This piece joins a removable hand crank to the shaft that tilts a rotary table. The operator pushes it on, winds, and may pull it off again.

Take the shaft's end as datum. The shaft is a hexagon, 30 mm across flats, with its corners turned to 33.2 mm and 44 mm long. A sprung ball stands out of one flat, 25 mm back from the end, and should hold the crank once it is home. On the other side comes the crank's hub: a 21.96 mm round stub, 30 mm long, whose shoulder must sit 46 mm beyond the shaft's end. A 6 × 40 mm spring pin crosses the stub 8 mm from that shoulder.

Normal torque is 3.5 N·m, and 12 N·m when someone winds hard into a stop. Hands pass close to it while it turns, in coolant and chips. We build 40 tables a year with one each.

One end must slide over a hexagon and the other must hold a round stub for good. I turn the piece from C45 bar with a 22 mm bore right through, then mill the hexagon 32 mm deep. Its floor meets the shaft's end and sets the home position. The total length is 32 + 46 = 78 mm.

The hexagon is 30.2 mm across flats, for a free push fit. Its corners have a 4 mm radius, so an ordinary 8 mm end mill can cut them, and they clear the middle of the shaft's 33.2 mm corners by 0.22 mm. The tightest places are the two edges where each turned corner meets the flats, which they clear by 0.04 mm. With a 4.5 mm radius the socket would be 0.01 mm too tight there and wouldn't slide on. A chamfer at the mouth helps it on. The ball drops into a groove 7 mm inside, which runs all round, so any of the six positions works.

The outside is 43 mm, which buries each end of the 40 mm pin 1.5 mm below the surface, away from fingers. At 12 N·m the pin sees 12 / 0.022 = 545 N on each side. Blackening finishes it.

CAD program (FreeCAD, mm):

```python
"""Crank socket. It pushes onto the hexagon, until the detent drops into its groove.

z = 0 is the socket's mouth; once it is home, the shaft's end lies at z = 32."""

import math
import FreeCAD as App
import Part
from FreeCAD import Vector

CRANK_PIN_D = 6
CRANK_HEX = 30
CRANK_HEX_X = (322, 366)
SOCKET_D, SOCKET_X, SOCKET_PIN_X, CRANK_PIN_ANGLE = 43, (344, 422), 414, 258
DETENT_X = 341
SOCKET_HOME = 10  # how much further the socket pushes on
SOCKET_CORNER = 4  # for an 8 mm end mill; 4.5 would foul the edges of the shaft's turned corners
SOCKET_DEPTH, SOCKET_GROOVE = (x + SOCKET_HOME - SOCKET_X[0] for x in (CRANK_HEX_X[1], DETENT_X))
CRANK_STUB_D = 22
X = Vector(1, 0, 0)
Z = Vector(0, 0, 1)


def turn(*corners):
    """Revolves a section of (radius, z) about z."""
    points = [Vector(r, 0, z) for r, z in corners]
    face = Part.Face(Part.makePolygon(points + points[:1]))
    return face.revolve(Vector(0, 0, 0), Z, 360)


def rod(d, z0, z1, edge=0.5):
    """A turned rod; its outer edges are broken."""
    r = d / 2
    return turn((0, z0), (r - edge, z0), (r, z0 + edge), (r, z1 - edge), (r - edge, z1), (0, z1))


def bore_through(d, z0, z1, edge=0.5):
    """A bore along z with both mouths broken."""
    r = d / 2
    return turn((0, z0), (r + edge, z0), (r, z0 + edge), (r, z1 - edge), (r + edge, z1), (0, z1))


def lead_in(d, length, angle=30):
    """A chamfer at a bore's mouth."""
    return Part.makeCone(d / 2 + length * math.tan(math.radians(angle)), d / 2, length)


def socket_hexagon():
    r = (CRANK_HEX / 2 + 0.1) / math.cos(math.radians(30))
    angles = [math.radians(30 + 60 * i) for i in range(6)]
    points = [Vector(r * math.cos(a), r * math.sin(a), 0) for a in angles]
    prism = Part.Face(Part.makePolygon(points + points[:1])).extrude(Z * SOCKET_DEPTH)
    corners = [e for e in prism.Edges if e.BoundBox.ZLength > SOCKET_DEPTH / 2]
    return prism.makeFillet(SOCKET_CORNER, corners)


def pin_hole():
    """A hole across the socket, through both walls."""
    outward = App.Rotation(Z, CRANK_PIN_ANGLE).multVec(X)
    start = outward * SOCKET_D + Z * (SOCKET_PIN_X - SOCKET_X[0])
    return Part.makeCylinder(CRANK_PIN_D / 2, 2 * SOCKET_D, start, outward * -1)


length, flat = SOCKET_X[1] - SOCKET_X[0], CRANK_HEX / 2
socket = rod(SOCKET_D, 0, length, 1)
socket = socket.cut(bore_through(CRANK_STUB_D, 0, length))
socket = socket.cut(socket_hexagon())
socket = socket.cut(lead_in(CRANK_HEX, 2.5))
socket = socket.cut(turn((flat, SOCKET_GROOVE - 1.5), (flat + 1, SOCKET_GROOVE - 0.5), (flat + 1, SOCKET_GROOVE + 0.5), (flat, SOCKET_GROOVE + 1.5)))
socket = socket.cut(pin_hole())

result = socket.removeSplitter()
Part.show(result)
```
